This panel closes the left side of an electrical cabinet under a press. It also carries the main switch and the air inlet.

Positions are from the middle of the opening.

1. Opening: 630 mm wide between posts, 653 mm high between rails.
2. The upper rail is still loose when the panel goes in, and is lowered onto it before being clamped.
3. The rails take M6 screws in slots that face into the opening, 20 mm behind the outer face.
4. Main switch: 70 mm toward the rear, 136 mm up. 8 mm shaft, four M4 screws on a 36 mm square.
5. Air filter: 150 mm toward the rear, 130 mm down. Its grille is 114 mm across, with four M4 screws on a 105 mm square.
6. The outside is flush with the frame, without visible fixings to the rails.
7. 120 a year, for an oily shop.
8. Earth: the cabinet's earth wire ends in an M4 ring terminal on the panel's inside, 250 mm toward the rear, 160 mm down.

A flat sheet would need screws through its face, so the panel is a shallow tray whose edges fold back into the opening. It is laser-cut from 1.5 mm DC01, which folds well, bent on four sides and powder coated.

The flanges are 30 mm deep, enough to reach the rail slots 20 mm behind the face. The upper and lower ones each have two 6.6 mm holes, 440 mm apart, so the screws are hidden from outside. Corners are notched 4.5 mm, which keeps the 1.5 mm bends from running into each other.

The tray is 628 mm wide, leaving 1 mm at each post. Its height is the full 653 mm, because the loose upper rail comes down to meet it. The switch gets a 10 mm shaft hole and the filter a 114 mm opening, each with four 4.5 mm holes. The laser cuts them all in the same pass.

The panel carries a 230 V switch, and its powder insulates it from the frame. Without an earth of its own, a loose live wire could leave it live to the touch. So a bought M4 earth stud with a 12 mm flange is projection-welded to the inside, 250 mm toward the rear and 160 mm down, before the panel is coated. The stud needs no hole in the sheet. Its thread and flange are masked and stay bare, so that the ring terminal lies on metal. The program draws the sheet alone, and a comment gives the stud's place.

The part in CadQuery (millimetres):

```python
"""Left panel, seen from outside. The origin is the middle of the opening, on the outer face; x runs toward the front, y up and z outward."""

import math
import cadquery as cq

SIDES = (-1, 1)
CLEAR = {4: 4.5, 6: 6.6}
CELL = 40
HALF = CELL / 2
DEPTH = 750
CASTOR_H = 88
CASTOR_PLATE_T = 12
BASE_Z = CASTOR_H + CASTOR_PLATE_T
SIDE_OPENING = DEPTH - 3 * CELL
TABLE_Z = 845
TABLE_T = 12
LOW_Z = BASE_Z + HALF
MID_Z = TABLE_Z - TABLE_T - HALF
PANEL_H = MID_Z - LOW_Z - CELL
SHEET_T = 1.5
BEND_R = 1.5
PANEL_FLANGE = 30
PANEL_GAP = 1
PANEL_SCREW_AT = 220
CORNER_RELIEF = 1.5
FAN_HOLES = 105
VENT_D = 114
INLET_AT = (-150, -130)
ISOLATOR_AT = (-70, 136)
ISOLATOR_HOLES = 36


def bent_flange(plane, reach, span, flange):
    """One flange with its bend, on the positive side of the panel."""
    bend = BEND_R + SHEET_T
    edge = reach / 2
    x, z = edge - bend, -bend  # centre of the bend
    k = math.sqrt(0.5)
    return (
        cq.Workplane(plane)
        .moveTo(x, 0)
        .threePointArc((x + k * bend, z + k * bend), (edge, z))
        .lineTo(edge, -flange)
        .lineTo(edge - SHEET_T, -flange)
        .lineTo(edge - SHEET_T, z)
        .threePointArc((x + k * BEND_R, z + k * BEND_R), (x, -SHEET_T))
        .close()
        .extrude(span / 2 - bend - CORNER_RELIEF, both=True)
    )


def tray(w, h, flange):
    bend = BEND_R + SHEET_T
    notch = bend + CORNER_RELIEF
    panel = (
        cq.Workplane("XY")
        .rect(w - 2 * bend, h - 2 * bend)
        .extrude(-SHEET_T)
        .rarray(w, h, 2, 2)
        .rect(2 * notch, 2 * notch)
        .cutBlind(-SHEET_T)
    )
    side = bent_flange("XZ", w, h, flange)
    end = bent_flange("YZ", h, w, flange)
    panel = panel.union(side).union(side.mirror("YZ")).union(end).union(end.mirror("XZ"))
    screws = (
        cq.Workplane("XZ")
        .pushPoints([(x * PANEL_SCREW_AT, -HALF) for x in SIDES])
        .circle(CLEAR[6] / 2)
        .extrude(h, both=True)
    )
    return panel.cut(screws)


def cutout(at, d, spacing):
    """A round opening amid four M4 clearance holes."""
    return (
        cq.Workplane("XY", origin=(*at, 0))
        .circle(d / 2)
        .rarray(spacing, spacing, 2, 2)
        .circle(CLEAR[4] / 2)
        .extrude(-SHEET_T)
    )


vent = cutout(INLET_AT, VENT_D, FAN_HOLES)  # opening and screw holes of the air filter
isolator = cutout(ISOLATOR_AT, 10, ISOLATOR_HOLES)

# Before coating, a bought M4 earth stud is welded to the inner face at x -250, y -160; its thread and flange stay bare
result = tray(SIDE_OPENING - 2 * PANEL_GAP, PANEL_H, PANEL_FLANGE).cut(vent).cut(isolator)
```
